- Palm of a robot's right hand. It swings on the wrist and carries five fingers, each closed by a line and opened by a rubber cord.
- Datum: the wrist pivot's axis, where it meets the wrist frame's face; back means toward the back of the hand.
- Pivot: 5 mm standoff. A gear with a square key, 8.4 x 3 mm, is glued on 18 mm back.
- Finger pins, 2 mm, as (down, toward the thumb, splay in degrees): index 92, 30, 17; middle 103, 11, 8; ring 99, -7, -4; little 90, -24, -20; thumb 50, 48, 45, rolled 38. They lie 15 mm back; thumb 13, index 12.6.
- Finger tongues: 2.8 wide, 6 thick. They stop when straight; the index may go 40 degrees further back.
- The lines arrive in a 3 mm sheath, 40 down and 7 back.
- Loads: 0.5 kg at 75 down; 40 N of line, 120 at stall.
- It grips a 64 mm bottle. Five a year.

Five pins at five angles would be awkward to machine, but cost a printer nothing. The palm is solid PETG, printed on its back in 0.1 mm layers.

A solid plate would only add weight at the arm's end, so a stem 9 mm wide and 7 mm thick fans out to four fingers, with a branch for the thumb. At the column's edge the payload bends the stem with 4.9 N x 67 mm / 73.5 mm³ = 4.5 MPa.

Each finger sits in a fork 8 mm wide with a 3.4 mm slot. Its pin holes are reamed 0.02 mm under size, so the pin stays put and the finger turns on it. Heels on the forks stop the fingers when straight; the index's heel is turned back 40 degrees.

Small eyes lead the lines from the sheath's socket to each finger, and grooves in the back take the rubber cords. Three posts rise 3 mm above the palm for rubber pads, so the bottle meets rubber and not the lines.

The model, in build123d:

```python
"""Right palm. The origin is on the pivot's axis, 4 mm back from the wrist frame's face; -y is back and -z is down. It is drawn as a left palm and mirrored at the end."""

import math
from build123d import *

RIGHT, LEFT = -1, 1  # the robot's own sides, as the sign of x
Y = Vector(0, 1, 0)
Z = Vector(0, 0, 1)
PLAY, LEAD = 0.3, 0.5
PIN_PRESS = 0.02
PILOT_PLAY = 0.1
BEAM_Y = (4, 12)
SPACER_D = 5
SPACER_L = 30
SHEATH, SHEATH_BOSS, SHEATH_SEAT = (3, 2), (7, 7), 4  # PTFE tube that takes the tendons across the wrist; its sockets' diameter and length
SHEATH_END = Vector(0, -3, -40)
GEAR_KEY = 8.4
GEAR_KEY_H = 3
PALM_BACK, PALM_T, COLUMN_D, STEM_W, STEM_L = -14, 7, 16, 9, 56
KNUCKLES = {"index": (92, 30, 17), "middle": (103, 11, 8), "ring": (99, -7, -4), "little": (90, -24, -20), "thumb": (50, 48, 45)}  # along, toward the thumb, splay
THUMB_ROOT, THUMB_ROLL, BRANCH_L, KNUCKLE_SINK = 13, 38, 10, {"thumb": 2, "index": 2.4}
LINK_T = 6
LINK_EDGE = 0.6
KNUCKLE_W = 8
KNUCKLE_L = 7
SLOT_W = 3.4
SLOT_L = 4.2
HEEL_L = 4.4
HEEL_R = 1
KNUCKLE_STOPS = {"index": -40}
PIN_D = 2
EYE_D, EYE_HOLE, EYE_T, EYE_IN, EYE_OUT, GROOVE = 4.4, 1.6, 2, 10, 4.8, 1.8
PALM_EYE, PALM_EYE_Y, BRANCH_EYE_OUT, GUIDE_HOLE = 62, -5, 5.6, 3.5
BRANCH_GROOVE_L = 13
SPARE_EYE = 0.45
GRIP_PAD, PALM_PADS, PALM_PAD_H = (6, 5, 4), ((-13, -78), (-0.5, -80), (9.5, -77)), 3  # rubber: its two diameters and its height


def at(point, way=Z, x_dir=None):
    """A place at a point, with its z along way."""
    return Location(Plane(point, x_dir=x_dir, z_dir=way))


def front(y):
    """The plane with x and z as its axes at this y; a negative amount extrudes it toward +y, away from the back of the hand."""
    return Plane.XZ.offset(-y)


def centred(size, middle=0):
    return middle - size / 2, middle + size / 2


def block(x, y, z, mode=Mode.ADD, place=Location()):
    """A box between two values on each axis."""
    with Locations(place * Pos(*(sum(span) / 2 for span in (x, y, z)))):
        Box(*(abs(b - a) for a, b in (x, y, z)), mode=mode)


def rod(d, start, way, length, end_d=None, mode=Mode.ADD):
    """A cylinder or cone from a point."""
    with Locations(at(start, way)):
        if end_d is None:
            Cylinder(d / 2, length, align=(Align.CENTER, Align.CENTER, Align.MIN), mode=mode)
        else:
            Cone(d / 2, end_d / 2, length, align=(Align.CENTER, Align.CENTER, Align.MIN), mode=mode)


def bore(d, start, way, depth, lead=0):
    """A hole from a point, with a lead-in chamfer or countersink at its mouth."""
    rod(d, start, way, depth, mode=Mode.SUBTRACT)
    if lead:
        rod(d + 2 * lead, start, way, lead, d, Mode.SUBTRACT)


def knuckle_place(digit, side=LEFT):
    """A digit's first pin in the palm: x along the pin, the digit toward -z."""
    along, across, splay = KNUCKLES[digit]
    thumb = digit == "thumb"
    return Pos(-side * across, PALM_BACK + LINK_T / 2 + KNUCKLE_SINK.get(digit, 0), -along) * Rot(Y=side * splay) * Rot(Z=-side * THUMB_ROLL * thumb)


def sheath_socket(mouth, way):
    """A boss in which the tendons' sheath ends; the lines run on through it."""
    rod(SHEATH_BOSS[0], mouth, way, SHEATH_BOSS[1])
    bore(SHEATH[0] + PILOT_PLAY, mouth, way, SHEATH_SEAT, PLAY)
    bore(SHEATH[1], mouth + way * SHEATH_BOSS[1], -way, SHEATH_BOSS[1], 2 * LEAD)


def knuckle(place, back, stop=0):
    """A fork round a pin along x at this place, on a shank that runs back along +z. Its heels stop the next link at this bend."""
    with BuildPart(mode=Mode.PRIVATE) as fork:
        with BuildSketch(Plane.YZ) as cheek:
            Polygon((0, 0), (-LINK_T / 2, 0), (-LINK_T / 2, -HEEL_L), (0, -HEEL_L), (LINK_T / 3, -LINK_T / 3), align=None, rotation=stop)
            fillet(cheek.vertices().sort_by_distance((0, 0, 0))[-1], HEEL_R)
            Circle(LINK_T / 2)
            Rectangle(LINK_T, back, align=(Align.CENTER, Align.MIN))
        extrude(amount=KNUCKLE_W / 2, both=True)
        if not stop:
            chamfer(fork.edges().filter_by(Plane.YZ).filter_by_position(Axis.Z, -LINK_T, back - 1), LINK_EDGE)
    add(place * fork.part)
    block(centred(SLOT_W), centred(2 * LINK_T), (-LINK_T, SLOT_L), Mode.SUBTRACT, place)
    bore(PIN_D - PIN_PRESS, (place * Pos(-KNUCKLE_W / 2, 0, 0)).position, Plane(place).x_dir, KNUCKLE_W)


def eye(place, out=EYE_OUT):
    """A guide for the tendon, on the palm's side of this place."""
    start, way = (place * Pos(0, out, -EYE_T / 2)).position, Plane(place).z_dir
    block(centred(EYE_D), (0, out), centred(EYE_T), place=place)
    rod(EYE_D, start, way, EYE_T)
    bore(EYE_HOLE, start, way, EYE_T)


side = RIGHT

corner = lambda digit, edge, back: ((p := (knuckle_place(digit) * Pos(edge * KNUCKLE_W / 2, 0, back)).position).X, p.Z)
heading = lambda digit, more=0: (-math.sin(a := math.radians(KNUCKLES[digit][2] + more)), -math.cos(a))
fingers = [digit for digit in KNUCKLES if digit != "thumb"]
root, thumb = Vector(0, -THUMB_ROOT), Vector(corner("thumb", 0, BRANCH_L))
branch = at((root.X, PALM_BACK, root.Y), (thumb.X - root.X, 0, thumb.Y - root.Y), (thumb.Y - root.Y, 0, root.X - thumb.X))
with BuildPart() as part:
    with BuildSketch(front(PALM_BACK)) as outline:
        with BuildLine():
            Polyline((-STEM_W / 2, -STEM_L), (-STEM_W / 2, 0), (STEM_W / 2, 0), (STEM_W / 2, -STEM_L))
            for edge, digit in ((-1, fingers[0]), (1, fingers[-1])):
                Spline((edge * STEM_W / 2, -STEM_L), corner(digit, edge, BRANCH_L), tangents=((0, -1), heading(digit, -edge * 25)))
            for digit in fingers:
                Polyline(corner(digit, -1, BRANCH_L), corner(digit, -1, KNUCKLE_L), corner(digit, 1, KNUCKLE_L), corner(digit, 1, BRANCH_L))
            for a, b in zip(fingers, fingers[1:]):
                SagittaArc(corner(a, 1, BRANCH_L), corner(b, -1, BRANCH_L), 4.5)
        make_face()
        SlotCenterPoint((root + thumb) / 2, thumb, KNUCKLE_W - 0.5)
        fillet(outline.vertices().sort_by_distance((-STEM_W / 2, -THUMB_ROOT - KNUCKLE_W, 0))[0], 2)
    extrude(amount=-PALM_T)
    rod(COLUMN_D, (0, PALM_BACK, 0), Y, BEAM_Y[0] - 0.2 - PALM_BACK)
    for digit in KNUCKLES:
        knuckle(knuckle_place(digit), BRANCH_L + 2 * (digit in KNUCKLE_SINK), KNUCKLE_STOPS.get(digit, 0))
        eye(knuckle_place(digit) * Pos(0, 0, EYE_IN + 1), BRANCH_EYE_OUT)
    eye(branch * Pos(0, PALM_T / 2, SPARE_EYE * (thumb - root).length), BRANCH_EYE_OUT)
    for x, z in PALM_PADS:  # the pads stand above the lines and their eyes
        rod(GRIP_PAD[0], (x, PALM_BACK, z), Y, PALM_T + PALM_PAD_H)
    block(centred(SHEATH_BOSS[0] - 2), (PALM_BACK, SHEATH_END.Y), (SHEATH_END.Z - SHEATH_BOSS[1], SHEATH_END.Z))
    sheath_socket(SHEATH_END, -Z)
    block(centred(STEM_W - 1), (PALM_BACK, PALM_EYE_Y), (-PALM_EYE - EYE_T, -PALM_EYE))
    rod(STEM_W - 1, (0, PALM_EYE_Y, -PALM_EYE), -Z, EYE_T)
    bore(GUIDE_HOLE, (0, PALM_EYE_Y, -PALM_EYE), -Z, EYE_T)
    bore(SPACER_D + PLAY, (0, BEAM_Y[0] - 0.2, 0), -Y, SPACER_L, LEAD)
    block(centred(GEAR_KEY + PLAY), (PALM_BACK, PALM_BACK + GEAR_KEY_H + PLAY), centred(GEAR_KEY + PLAY), Mode.SUBTRACT)
    block(centred(GROOVE), (0, 1), (KNUCKLE_W, (thumb - root).length), Mode.SUBTRACT, branch)
    for digit in fingers:
        block(centred(GROOVE), (0, 1), (KNUCKLE_L, BRANCH_GROOVE_L), Mode.SUBTRACT, knuckle_place(digit) * Pos(0, PALM_BACK - knuckle_place(digit).position.Y, 0))
    for digit in KNUCKLES:  # the elastics are knotted through these
        bore(GROOVE, (knuckle_place(digit) * Pos(0, -LINK_T, KNUCKLE_L)).position, Plane(knuckle_place(digit)).y_dir, 2 * LINK_T)
    if side == RIGHT:
        mirror(about=Plane.YZ, mode=Mode.REPLACE)

result = part.part
```
